- Carries the rear end of a robot forearm's guide tube, which turns ±150° inside the elbow housing at up to 73 rpm.
- Datum: the housing's bearing shoulder. Distances run rearward.
- Ball bearing 55 × 72 × 9, from 0 to 9; its outer ring bears on the shoulder.
- Lip seal for a 55 mm shaft, from 11 to 19. Housing ends at 20.
- Ahead of the shoulder the housing's bore is 64 mm.
- Guide tube: 50.4 mm outside, ends at 22. It must slide through by hand for service. A rubber plug behind covers both ends and turns them together.
- Load: only the tube's and a torch cable's weight.
- Welding dust outside. Quantity: 3000 a year.

Between a 50.4 mm tube and a 55 mm bearing there is room for a wall of only about 2 mm, and a seal lip rubs on it. C45 gives that thin ring a harder track than aluminium would.

The bore is 50.8 mm: 0.4 of play lets the tube slide out. The outside is 55.02, a light press in the bearing, and runs on as the seal's track. The wall is 2.1 mm, enough for the weight of a tube and a cable.

A collar of 59 mm stops the bearing's inner ring and reaches 6 mm ahead of it, 2.5 mm clear of the housing all round. At the rear the bush ends level with the tube, 22 mm behind the shoulder, so that one plug covers both. Seat, track and bore are turned in one chucking, which keeps the seal's track true to the bearing.

The model, in CadQuery:

```python
"""Tail bush, along Z, which runs forward. The housing's bearing shoulder is at z = 84, so a distance rearward of it is 84 - z."""

import cadquery as cq

LEAD = 0.5  # lead-in chamfer of seats and shaft ends
GRIP = 0.02
SLEEVE_BORE = 50.8
TAIL_X, TAIL_RACE_X = (62, 90), 84
RACE_6811 = (55, 72, 9)

# carries the guide tube in its bearing and seal
rear, front = TAIL_X
seat_r = (RACE_6811[0] + GRIP) / 2
collar_r = 59 / 2
bore_r = SLEEVE_BORE / 2

outside = [
    (seat_r - LEAD, rear),
    (seat_r, rear + LEAD),
    (seat_r, TAIL_RACE_X),
    (collar_r - LEAD, TAIL_RACE_X),
    (collar_r, TAIL_RACE_X + LEAD),
    (collar_r, front - LEAD),
    (collar_r - LEAD, front),
]
inside = [
    (bore_r + LEAD, rear),
    (bore_r, rear + LEAD),
    (bore_r, front - LEAD),
    (bore_r + LEAD, front),
]

result = (
    cq.Workplane("XZ")
    .polyline(outside + inside[::-1])
    .close()
    .revolve(360, (0, 0, 0), (0, 1, 0))
)
```
